In a drone's outer-rotor motor, 28 magnets turn round the stator. They need a ring behind them that closes their magnetic circuit and carries them. Yearly quantity: 30,000.

Heights count from the seat on the rotor's end plate, downward.

- End plate: spigot 64.96 mm, 1.5 mm high; seat around it out to 68 mm.
- Magnets: 64.96 mm over their backs, from 4.5 to 15.5 mm, glued in, 28 g together.
- The motor's fixed base begins at 21.5 mm.
- Speed 5,000 rpm, torque 1.8 N m at most.
- Open to outside air and some damp; low mass wanted, since it sits far out on an arm.

Only a magnetic material returns the flux from pole to pole, so aluminium is out and mild steel S235 does it cheaply.

Strength hardly matters. At 5,000 rpm the magnets pull outward with 0.028 kg x 0.0314 m x (524/s)² = 241 N altogether, about 1.4 MPa of hoop stress in the wall. I make that wall 1.5 mm, from the magnets' 65 mm to the end plate's 68 mm, which keeps the ring light.

It is 18 mm long. That covers the magnets with 2.5 mm to spare below, gives their flux more steel to spread in, and leaves 3.5 mm to the base.

The ring is turned from tube, which wastes far less than bar, with one plain bore for both magnets and spigot. Blackening, at 1 µm, leaves the glued fits unchanged, but alone it hardly keeps rust off in damp air. The ring must therefore be glued dry and free of oil, and its bare steel then sealed with a thin coat of clear lacquer.

CAD program (build123d, mm):

```python
"""Rotor ring. Its seat on the end plate is at z = 35 and z runs upward; the brief's heights count down from that seat."""

from build123d import *

BELL_D = 68
BELL_BORE = 65
BELL_Z = 35
SKIRT_Z = 17
PITCH = {2: 0.4, 3: 0.5, 4: 0.7, 6: 1}


def frame(origin, z, x=None):
    return Location(Plane(origin, x_dir=x, z_dir=z))


def spun(profile, at=Location()):
    """The solid that an outline of (radius, z) sweeps about z."""
    return Solid.revolve(Face(Wire.make_polygon([(r, 0, z) for r, z in profile])), 360, Axis.Z).moved(at)


def cut(*solids):
    if solids:
        add(list(solids), mode=Mode.SUBTRACT)


def drill_size(hole):
    """Diameter and full depth of the drill that opens a hole."""
    if hole.kind == "tap":
        return hole.d - PITCH[hole.d], hole.depth + 2 * PITCH[hole.d]
    return (round(hole.d - 0.25, 1), hole.depth + 0.5) if hole.kind == "ream" else (hole.d, hole.depth)


def drilling(hole):
    """The room that a hole takes, down to the drill's point."""
    d, depth = drill_size(hole)
    rim = max(hole.sink, hole.d) / 2
    mouth = [(rim, -0.5), (rim, 0), (hole.d / 2, rim - hole.d / 2)] if hole.sink else [(rim, -0.5)]
    step = [(hole.d / 2, hole.depth), (d / 2, hole.depth)] if d < hole.d else []
    return spun([(0, -0.5), *mouth, *step, (d / 2, depth), (0, depth + 0.3 * d)], frame(hole.at, hole.along))


def drill(holes):
    cut(*map(drilling, holes))


ROTOR_RING = [(BELL_BORE / 2, SKIRT_Z), (BELL_D / 2 - 0.3, SKIRT_Z), (BELL_D / 2, SKIRT_Z + 0.3), (BELL_D / 2, BELL_Z), (BELL_BORE / 2, BELL_Z)]
profile = ROTOR_RING
holes = ()

with BuildPart() as part:
    with BuildSketch(Plane.XZ):
        Polygon(*profile, align=None)
    revolve(axis=Axis.Z)
    drill(holes)

result = part.part
```
